- This conductor brings the supply neutral from its cable lug down to a neutral bar on the back of an outdoor meter box.
- Datum: an M10 stud standing on the neutral bar; y up, z out from the steel back.
- Neutral bar: front face at z = 4, edges at y = ±12.5. A 23 mm washer and a nut clamp the joint.
- Back: an M6 stud at y = -44, seat at z = 0.
- Cable lug: 10.5 mm hole at y = +44, seat at z = 29.5, reached only from the front. The lug's heel stands 12.7 mm to one side of that hole and needs a straight edge to stop against.
- Live phase parts start at y = 70; stay 9.5 mm away.
- Loads: 200 A continuous. Tightening the cable puts 23 N m on the lug, about an axis square to the back.
- -30 to 60 °C, damp.
- Yearly need: 20,000.

Torque, not current, sets the thickness. Between the neutral bar and the lug the riser climbs 19.5 mm in 9.5 mm, and the 23 N m twists that steep leg with 23 x 0.90 = 20.7 N m. At 25 x 6 mm the shear is 20,700 / (0.28 x 25 x 6²) = 82 MPa. At 4 mm it would be about 172 MPa, and half-hard copper yields in shear near 144 MPa. The current density between the holes is then only 200 / 150 = 1.3 A/mm².

The part is copper strip, pierced and bent in a progressive die and tinned. Inside bend radii are 6 mm, one thickness. The steep leg leaves a flat reaching 11.9 mm from the middle hole, enough for the 23 mm washer.

The tail steps back 4 mm to the box. Its 6.6 mm hole and the 11 mm middle hole hold the riser at two points 44 mm apart, so it cannot swing: 23 / 0.044 = 0.5 kN each. The top hole is 10 mm, for a clinch stud, since no spanner reaches behind. The 25 mm width puts an edge 0.2 mm from the lug's heel.

The model, in FreeCAD:

```python
"""Neutral riser. Rises from the M6 stud in the back over the neutral bar to the supply's neutral lug.
Here x is the brief's y, and z = 0 is the neutral bar's front face, the brief's z = 4."""

import math

import FreeCAD as App
import Part
from FreeCAD import Vector

T = 1.5
M6_HOLE = 6.6
BAR_HOLE = 11
BAR_W = 25
NEUTRAL_T = 4
RISER_T = 6
RISER_R = 6
RISER_Y = 194
RISER_Z = 31
BOND_Y = 106
CROSS_Y = 150
STUD_D = 10
RISER_TAIL, RISER_RISE, RISER_OUT = BOND_Y - CROSS_Y, RISER_Y - CROSS_Y, RISER_Z - RISER_T - NEUTRAL_T - T
RISER = [(u, v + RISER_T / 2) for u, v in [(RISER_TAIL - BAR_W / 2, -NEUTRAL_T), (-28, -NEUTRAL_T), (-17, 0), (17.5, 0),
                                           (27, RISER_OUT), (RISER_RISE + BAR_W / 2, RISER_OUT)]]
RISER_HOLES = [(RISER_TAIL, M6_HOLE), (0, BAR_HOLE), (RISER_RISE, STUD_D)]


def normal(direction):
    """The unit normal to a direction in XZ."""
    return Vector(-direction.z, 0, direction.x).normalize()


def bent(path, t, r, width):
    """A strip bent along its middle line in XZ, centred on y = 0."""
    points = [Vector(x, -width / 2, z) for x, z in path]
    radius = r + t / 2
    edges = []
    # out along one side and back along the other, each closed by the strip's end
    for way in (points, points[::-1]):
        start = way[0] + normal(way[1] - way[0]) * (t / 2)
        for before, corner, after in zip(way, way[1:], way[2:]):
            u = (corner - before).normalize()
            v = (after - corner).normalize()
            half = u.getAngle(v) / 2
            inward = (v - u).normalize()
            # the bend's two ends and its middle, moved from the middle line to this side
            p1 = corner - u * (radius * math.tan(half)) + normal(u) * (t / 2)
            p2 = corner + inward * (radius / math.cos(half) - radius) + normal(u + v) * (t / 2)
            p3 = corner + v * (radius * math.tan(half)) + normal(v) * (t / 2)
            edges.append(Part.LineSegment(start, p1).toShape())
            edges.append(Part.Arc(p1, p2, p3).toShape())
            start = p3
        across = normal(way[-1] - way[-2]) * (t / 2)
        edges.append(Part.LineSegment(start, way[-1] + across).toShape())
        edges.append(Part.LineSegment(way[-1] + across, way[-1] - across).toShape())
    profile = Part.Face(Part.Wire(edges))
    return profile.extrude(Vector(0, width, 0))


bar = bent(RISER, RISER_T, RISER_R, BAR_W)
for x, d in RISER_HOLES:
    bar = bar.cut(Part.makeCylinder(d / 2, RISER_OUT + RISER_T + NEUTRAL_T + 2, Vector(x, 0, -NEUTRAL_T - 1)))

result = bar
Part.show(result)
```
